The camera of a desktop robot rides on the servo that nods its head. Design the part that joins them; the face is fixed through it too. From the nod axis, x is across, y to the rear and z up.

- Servo case: faces x ±11, front y −9.8, top z 26. M1.6 threads in both faces at y ±7.7, z 23.9. Raised panels on the faces end at z 21.5.
- The face uses those same four points, and its inside is at x ±16.9.
- Camera board: back at y −15, M2 holes at x ±10.5, z 13.4, level with the lens. A cable socket stands 2.5 off its back from z 3.9 to 9.4.
- A push on the face can stall the servo at 0.70 N m.
- Dry classroom use; 100 pieces a year, no special tools.

Everything can hang from the top of the servo. A U of 1.2 mm 5052 sheet goes over the case's end with 0.1 mm of play a side, and the screws draw it shut. Its legs end at z 21.8, just short of the raised panels. The face's studs pass through the legs straight into the case, so a push on the face is not carried by the thin web.

From the web, at z 30, a third flange turns down in front of the servo. Its outside is at y −13.5, which leaves 1.5 mm for spacers behind the board. Behind the flange, 2.5 mm remain to the case for low screw heads.

The flange is 26 mm wide, to take holes 21 mm apart, and stops at z 10.4, which is 1 mm above the cable socket. Laser cutting and three bends make it without a tool of its own.

The model, in CadQuery:

```python
"""Head holder. From the nod axis, x is to the rear, y up and z across. At the front, -x, a third flange carries the camera."""

import cadquery as cq

T = 1.2  # this part's sheet
BEND = 2 * T
CLEAR_M16 = 1.8
CLEAR_M2 = 2.2
SERVO_L = 35.8
SERVO_W = 19.6
HALF = SERVO_W / 2
TAIL = SERVO_L - HALF
CASE = 11  # the faces that brackets seat on
FIT = 0.1  # a side, in every U that goes over a case; each U is bent to a gauge block within 0.1, and its screws draw it shut
SEAT = CASE + FIT
CORNER_INSET = 2.1
SIDE_HOLE, TAIL_HOLE = HALF - CORNER_INSET, TAIL - CORNER_INSET
TAIL_HOLES = [(-SIDE_HOLE, TAIL_HOLE), (SIDE_HOLE, TAIL_HOLE)]
SEAT_EDGE = TAIL_HOLE - CORNER_INSET  # where a bracket ends on the case
HORN = 14
NECK_REACH = 16
HOLDER_REACH = 30
STANDOUT = 13.5  # from a servo's axis to the outside of a plate that stands beside its case
SHOULDER_Z = 289
HEAD_Z = SHOULDER_Z + HORN + NECK_REACH
LENS_Z = 332.4
CAMERA_HOLES = (21, 12.5)
CAMERA_SCREWS = [(x * CAMERA_HOLES[0] / 2, y * CAMERA_HOLES[1]) for y in (0, 1) for x in (-1, 1)]
CAMERA_PLATE = (26, 3)  # width, and how far it reaches under the lens


def channel(reach, tip, half, r):
    """A block from y = tip up to y = reach, half as wide to each side in z, with its upper edges rounded."""
    return (
        cq.Workplane("XZ", origin=(0, tip, 0))
        .rect(SERVO_W, 2 * half)
        .extrude(tip - reach)
        .edges("|X and >Y")
        .fillet(r)
    )


def holder(reach, t):
    """A U over the long end of a servo's case."""
    holes = cq.Workplane("XY").pushPoints(TAIL_HOLES).circle(CLEAR_M16 / 2).extrude(2 * SEAT, both=True)
    return (
        channel(reach, SEAT_EDGE, SEAT + t, 2 * t)
        .cut(channel(reach - t, SEAT_EDGE, SEAT, t))
        .cut(holes)
    )


root, lens, (plate_w, under) = STANDOUT - BEND, LENS_Z - HEAD_Z, CAMERA_PLATE

# the web's extension to the front, and its bend down to the camera plate
flange = (
    cq.Workplane("XY")
    .moveTo(-HALF, HOLDER_REACH)
    .lineTo(-root, HOLDER_REACH)
    .tangentArcPoint((-STANDOUT, HOLDER_REACH - BEND), relative=False)
    .lineTo(-STANDOUT, HOLDER_REACH - BEND - T)
    .lineTo(-STANDOUT + T, HOLDER_REACH - BEND - T)
    .lineTo(-STANDOUT + T, HOLDER_REACH - BEND)
    .tangentArcPoint((-root, HOLDER_REACH - T), relative=False)
    .lineTo(-HALF, HOLDER_REACH - T)
    .close()
    .extrude(HALF, both=True)
)

plate = (
    cq.Workplane("YZ", origin=(-STANDOUT, 0, 0))
    .moveTo(lens - under, 0)
    .rect(HOLDER_REACH - BEND - lens + under, plate_w, centered=(False, True))
    .pushPoints([(lens + up, across) for across, up in CAMERA_SCREWS[:2]])
    .circle(CLEAR_M2 / 2)
    .extrude(T)
)

result = holder(HOLDER_REACH, T).union(flange).union(plate)
```
